A mower's cutting height is set by a hand dial. Its pinion turns a sleeve round the cutter, and the sleeve must raise the cutter by 35 mm. From the sleeve's seat plane and the cutter's axis, with angles counted counter-clockwise from above, starting toward the mower's tail:

- It turns on a fixed tube of 79.4 mm, with a root radius of 1.2 mm, on a flat plate. A groove in the plate, 6 mm wide and 0.7 mm deep at 49 mm radius, takes the vestige of the sleeve's gate.
- Pinion: 20 teeth, module 2, 20°, axis 80 mm away at 64°, teeth from 0 to 8 mm. It turns 300°, clockwise from above to raise the cutter. At the lowest cut a gap between its teeth faces the sleeve. A friction ring under the dial's knob holds it at each height.
- Three cutter lugs pass out through the tube, 120° apart, the first at 30°. They are 4.4 mm wide, round underneath, and reach 44 mm radius. Their undersides start 6.6 mm up.
- A cover plate lies at 8.4 mm, with a 94 mm hole. Room above ends at 56 mm.
- The lugs press down with 25 N in all.
- The sleeve must end the travel both ways, against 1.5 Nm at the pinion.
- Dry, never greased again; 30,000 a year.

The pinion's 300° must become 35 mm of lift. Sixty teeth suit the 80 mm centre distance and turn the sleeve 100°. Three ramps, one for each lug, rise 35 mm in that angle, about 25° at their middle radius. Three lugs share the load and hold the cutter up evenly.

Acetal slides well without grease and keeps its size, and moulding gives teeth and ramps in one piece. All of them are drawn upward from a 3 mm web, so no slide is needed. The ramps are 4 mm wide, from 40 to 44 mm radius, and pass through the cover's hole.

Between one ramp's top and the next one's foot stands a horn, which stops the lugs at both ends. At 1.5 Nm on the pinion the sleeve sees 4.5 Nm, or 4,500 / 42 / 3 = 36 N on each horn.

The bore has 0.2 mm of radial clearance and a chamfer over the tube's root. A small dimple marks the tooth for timing.

CAD program (build123d, mm):

```python
"""Lift sleeve. A ring gear whose crown is a three-start ramp; the ends of each ramp stop the dial. z = 0 lies 111.2 mm under the seat plane."""

import math
from build123d import *

def polar(r, degrees):
    return r * math.cos(math.radians(degrees)), r * math.sin(math.radians(degrees))


WALL = 3
DRAFT = math.tan(math.radians(0.75))
COVE = WALL / 2
DIAL_WAY = 64
LIFT = 35
DIAL_TURN = 300
MODULE, PINION_TEETH, SLEEVE_TEETH, GEAR_Z = 2, 20, 60, (111.2, 119.2)
RAMPS, RAMP_R, LUG_Z, LUG_W, LUG_AT = 3, (40, 44), 120, 4.4, 30
SLEEVE_CHAMFER = 1
SLEEVE_TURN = DIAL_TURN * PINION_TEETH / SLEEVE_TEETH


def outline(corners, inset=0, z=0):
    """A closed wire through corners (x, y, radius), drawn in by inset."""
    points = [Vector(c[0], c[1], z) for c in corners]
    hand = math.copysign(1, sum(a.cross(b).Z for a, b in zip(points, points[1:] + points[:1])))
    runs = []
    for k, corner in enumerate(corners):
        u, v = (points[k] - points[k - 1]).normalized(), (points[(k + 1) % len(points)] - points[k]).normalized()
        turn = math.atan2(u.cross(v).Z, u.dot(v))
        p = points[k] + Vector(0, 0, hand).cross(u + v) * (inset / (1 + u.dot(v)))
        if len(corner) < 3 or not corner[2]:
            runs.append([p])
            continue
        r = max(corner[2] - inset * math.copysign(1, turn * hand), 0.4)
        leg = r * math.tan(abs(turn) / 2)
        runs.append([p - u * leg, p + (v - u).normalized() * (math.hypot(r, leg) - r), p + v * leg])
    edges = []
    for run, after in zip(runs, runs[1:] + runs[:1]):
        edges += [Edge.make_three_point_arc(*run)] if len(run) > 1 else []
        edges.append(Edge.make_line(run[-1], after[0]))
    return Wire(edges)


def turned(profile, at=(0, 0), on=Plane.XY):
    """A profile of (r, z) corners revolved about z."""
    return on.location * Pos(*at) * Solid.revolve(Plane.XZ.location * Face(outline(profile)), 360, Axis.Z)


def rod(d, z0, z1, at=(0, 0), on=Plane.XY):
    return on.location * Pos(*at, min(z0, z1)) * Solid.make_cylinder(d / 2, abs(z1 - z0))


def around(shape, count, first=0):
    return [Rot(0, 0, first + 360 * k / count) * shape for k in range(count)]


def cut(*shapes):
    add(list(shapes), mode=Mode.SUBTRACT)


def gear_outline(teeth, z, first=0, backlash=0.3):
    """Involute teeth of 20 degrees; the first stands so many pitches off the way from the cutter to the dial."""
    pitch = MODULE * teeth / 2
    base, root, tip = pitch * math.cos(math.radians(20)), pitch - 1.25 * MODULE, pitch + MODULE

    def half(r):
        roll = math.acos(min(base / r, 1))
        return math.degrees((math.pi * MODULE - backlash) / 4 / pitch + math.tan(math.radians(20)) - math.radians(20) - math.tan(roll) + roll)

    start, edges = max(base, root + 0.3), []
    for k in range(teeth):
        def at(r, side, tooth=k):
            return Vector(*polar(r, DIAL_WAY + 360 * (tooth + first) / teeth + side * half(r)), z)
        flank = (start, (start + tip) / 2, tip)
        edges += [Edge.make_line(at(root, -1), at(start, -1)), Edge.make_three_point_arc(*(at(r, -1) for r in flank)), Edge.make_line(at(tip, -1), at(tip, 1)),
                  Edge.make_three_point_arc(*(at(r, 1) for r in flank[::-1])), Edge.make_line(at(start, 1), at(root, 1)), Edge.make_line(at(root, 1), at(root, -1, k + 1))]
    return Face(Wire(edges))


(low, high), (inner, outer), top = GEAR_Z, RAMP_R, LUG_Z + LIFT + 4
lug = math.degrees(math.asin(LUG_W / 2 / inner))
foot = LUG_Z - LUG_W / 2 * math.hypot(1, LIFT / math.radians(SLEEVE_TURN) / inner)
stations = [-lug + (SLEEVE_TURN + 2 * lug) * k / 12 for k in range(13)]

def section(a, z):
    lean = (z - low) * DRAFT * 0.75
    return Wire.make_polygon([(*polar(inner, -a), low + 1), (*polar(outer, -a), low + 1), (*polar(outer - lean, -a), z), (*polar(inner + lean, -a), z)])

start, end = stations[0], stations[-1]
horn = Solid.make_loft([Wire.make_polygon([(*polar(r, -a), z) for r, a in ((r0, a0), (r1, a0), (r1, a1), (r0, a1))])
                        for z, r0, r1, a0, a1 in ((low + 1, inner + 0.2, outer + 0.5, end - 0.9, start + 360 / RAMPS + 0.1), (top, inner + 0.65, outer, end + 0.1, start + 360 / RAMPS - 0.8))])
with BuildPart() as sleeve:
    extrude(gear_outline(SLEEVE_TEETH, low), high - low, (0, 0, 1))
    web = low + WALL
    cut(turned([(0, web + 1.6), (outer - 0.25, web + 1.6), (outer - 0.2, web, COVE), (54.4, web, COVE), (54.6, high), (0, high)]), rod(2 * inner - 0.2, low, high))
    cut(rod(1.6, high - 0.5, high, polar(57, DIAL_WAY)))  # timing mark
    add(around(Solid.make_loft([section(a, foot + LIFT * a / SLEEVE_TURN) for a in stations]), RAMPS, LUG_AT))
    add(around(horn, RAMPS, LUG_AT))
    cut(turned([(0, low), (inner - 0.1 + SLEEVE_CHAMFER, low), (inner - 0.1, low + SLEEVE_CHAMFER), (0, low + SLEEVE_CHAMFER)]))  # it clears the root radius of the fixed tube

result = sleeve.part
```
